On a drone's folding propeller, two blades swing on upright pivots, one at each end of a plastic hub. At top speed each blade pulls outward with about 130 N, and the pivots, held only from below, would lean. We need a tie across their tops, 12,000 a year.

From the rotor's axis: the pivots stand 7.5 mm to either side. Each ends in a spigot above a shoulder 4 mm across on which the tie rests; the spigot goes in with a little play and is riveted over the tie, which swells it to 3.1 mm across, so that it fills its hole. The motor's 3 mm shaft comes up through the middle and ends 2.1 mm above the shoulders. Directly below lie the blades' round roots, 8.6 mm across, which the tie should cover while the blades swing. It spins at 9,000 rpm in the open, over grass and dust, so it must be light, balanced and free of sharp corners.

The two pulls are equal and opposite, so a flat strip in tension is all that's needed. At 12,000 a year it is stamped: one stroke pierces the three holes and blanks the outline, which also keeps the holes true to the edge and the plate in balance.

The outline is a slot shape, 23.6 × 8.6 mm, whose round ends match the blade roots and leave no corners. Stamping leaves a burr on its edges and round the holes, so the blanks are tumbled smooth before they are anodised. All three holes are 3.1 mm: two for the spigots, one that clears the shaft by 0.05 mm all round.

I take 5052-H32, 1.2 mm thick, and anodise it against weather. Even if the plate carried a blade's whole pull, the section beside a hole would see 130 / (5.5 × 1.2) = 20 MPa and the hole's edge 130 / (3.1 × 1.2) = 35 MPa, far below what the alloy yields at. The shaft's end stands 0.9 mm above it.

CAD program (OpenSCAD, mm):

```openscad
// Hub plate.

$fn = 96;

ROOT_D = 8.6;
PIVOT_R = 7.5;
HUB_PLATE_W = ROOT_D;
HUB_PLATE_T = 1.2;
SPIGOT_D = 3.1;

eps = 0.01;

difference() {
    hull()
        for (side = [1, -1])
            translate([side * PIVOT_R, 0, 0])
                cylinder(d = HUB_PLATE_W, h = HUB_PLATE_T);

    for (x = [0, PIVOT_R, -PIVOT_R])
        translate([x, 0, -eps])
            cylinder(d = SPIGOT_D, h = HUB_PLATE_T + 2 * eps);
}
```
